- Job: the moving half of a round roof seam clamp. It swings out to let the bulb in; one screw shuts it.
- Datum: x = 0 on the seam's mid-plane; z = 0 lies 10.5 mm below the bulb's centre.
- Seam: hollow bulb, 17 to 18.5 mm, stem up to 5 mm; grip its −x side.
- Body, 80 mm long: a 5.4 mm socket at x −1.4, z 49.5, open at both ends and downwards from x −4.1 to −1.0; stop face x 0, z 20.0 to 20.6; bore to x 8.15; lower lip x 2.9.
- Screw: M8 along x at z 29.1, mid-length, head 13 mm at −x. It stays in while the mouth opens 20 mm.
- Loads: screw 2.0 kN, 0.91 at socket, 1.06 at bulb; at worst 4.9 kN, when it may bend but must hold; uplift 500 N on the lip.
- Outdoors 25 years; 100,000 needed yearly.

The socket is open at its ends, so the jaw can be a plain extrusion in 6063-T6 with a 5 mm bead along its top edge, slid in lengthwise. The screw keeps it from sliding out, through a milled slot 9 mm wide with 0.5 mm clear each side.

The slot is 11.5 mm tall. Its lower end meets the shank at 22.5 degrees of swing, with the mouth 24 mm wide.

A large bulb leaves the jaw tilted about 3 degrees. The head therefore bears on a crown of 19 mm radius, which keeps the contact within 1.5 mm of the screw's axis. At the slot's lower end the 2.7 mm web sees 1,060 × 11.9/(76.5 × 2.7²/6) = 136 MPa, against 170 MPa proof (T6). On a stiff bulb, 4.9 kN leaves a lasting set.

The shell mirrors the body's bore, for 16.3 mm when shut. A rib above it lands on the body's stop before the bulb is crushed.

The model, in build123d:

```python
"""Jaw."""

from math import sqrt
from build123d import *

LENGTH = 80
EDGE_R = 0.4  # the rib's edges and tight inner corners take the least radius of an extrusion die
ROUND_R = 0.8
BLEND_R = 1.2
BULB_MIN, BULB_MAX = 17, 18.5  # the hollow sheet bulbs that the clamp is for
SQUEEZE = 0.7  # closing travel that is left when the shells touch the smallest bulb
BORE_W = BULB_MIN - SQUEEZE
BORE_Z = 10.5
SHELL_R = BULB_MAX / 2
SHELL = 2.6
SHELL_X = BORE_W / 2 - SHELL_R
MOUTH = 5.8
RIB_Z = 21  # top of the ribs, which meet above the bulb and keep it from being crushed
WEB = 2.7
WEB_GAP = 2.4
WEB_IN = WEB_GAP / 2
WEB_OUT = WEB_IN + WEB
CROWN = 1  # rise of the seat for the screw's head
CROWN_R = 19
CROWN_Z = 28.5
CROWN_BLEND = 4  # into the web above it
CROWN_X = CROWN_R - CROWN - WEB_OUT
BEAD_R = 2.5
HINGE_X, HINGE_Z = BEAD_R - WEB_OUT, 49.5
SLOT_W, SLOT_H, SLOT_Z = 9, 11.5, 27.8  # as wide as the ISO 273 hole for M8
FROM_CORNER = (Align.MIN, Align.MIN)


def corners(sketch, *points):
    """The corners of a section that lie nearest to these points."""
    return [sketch.vertices().sort_by_distance((x, z, 0))[0] for x, z in points]


def on_shell(x, radius, side):
    """The point at x on a shell's arc, above (1) or below (-1) its middle."""
    return x, BORE_Z + side * sqrt(radius**2 - (x - SHELL_X) ** 2)


def leg_section(thickness, top):
    """Shell, rib and web, which body and jaw have alike."""
    lip_x, outer_r = MOUTH / 2, SHELL_R + SHELL
    with BuildSketch() as leg:
        with Locations((WEB_IN, BORE_Z)):
            Rectangle(thickness, top - BORE_Z, align=FROM_CORNER)
        with Locations((SHELL_X, BORE_Z)):
            Circle(outer_r)
            Circle(SHELL_R, mode=Mode.SUBTRACT)
        with Locations((0, RIB_Z)):
            Rectangle(WEB_IN, SHELL, align=FROM_CORNER, mode=Mode.SUBTRACT)
        Rectangle(MOUTH, BORE_Z, mode=Mode.SUBTRACT)
        split(bisect_by=Plane.YZ)
        fillet(corners(leg, on_shell(lip_x, outer_r, -1)), BLEND_R)
        fillet(corners(leg, on_shell(lip_x, SHELL_R, -1)), ROUND_R)
        fillet(corners(leg, (0, RIB_Z), (WEB_IN, RIB_Z), on_shell(0, SHELL_R, 1)), EDGE_R)
        fillet(corners(leg, on_shell(WEB_IN + thickness, outer_r, 1)), EDGE_R)
    return leg.sketch


with BuildPart() as jaw:
    with BuildSketch(Plane.XZ) as section:
        with Locations((CROWN_X, CROWN_Z)):
            Circle(CROWN_R)
        split(bisect_by=Plane.YZ.offset(-WEB_OUT), keep=Keep.BOTTOM)
        crown_foot, crown_top = [(end.X, end.Y) for end in section.vertices().sort_by(Axis.Y)]
        mirror(leg_section(WEB, HINGE_Z), about=Plane.YZ)
        with Locations((HINGE_X, HINGE_Z)):
            Circle(BEAD_R)
        fillet(corners(section, crown_foot), BLEND_R)
        fillet(corners(section, crown_top), CROWN_BLEND)
        fillet(corners(section, (-WEB_IN, HINGE_Z - BEAD_R)), EDGE_R)
    extrude(amount=LENGTH / 2, both=True)
    # The slot lets the jaw tilt round the screw, which keeps it from sliding out lengthwise
    with BuildSketch(Plane.YZ):
        with Locations((0, SLOT_Z)):
            SlotOverall(SLOT_H, SLOT_W, rotation=90)
    extrude(amount=-(WEB_OUT + 2 * CROWN), mode=Mode.SUBTRACT)

result = jaw.part
```
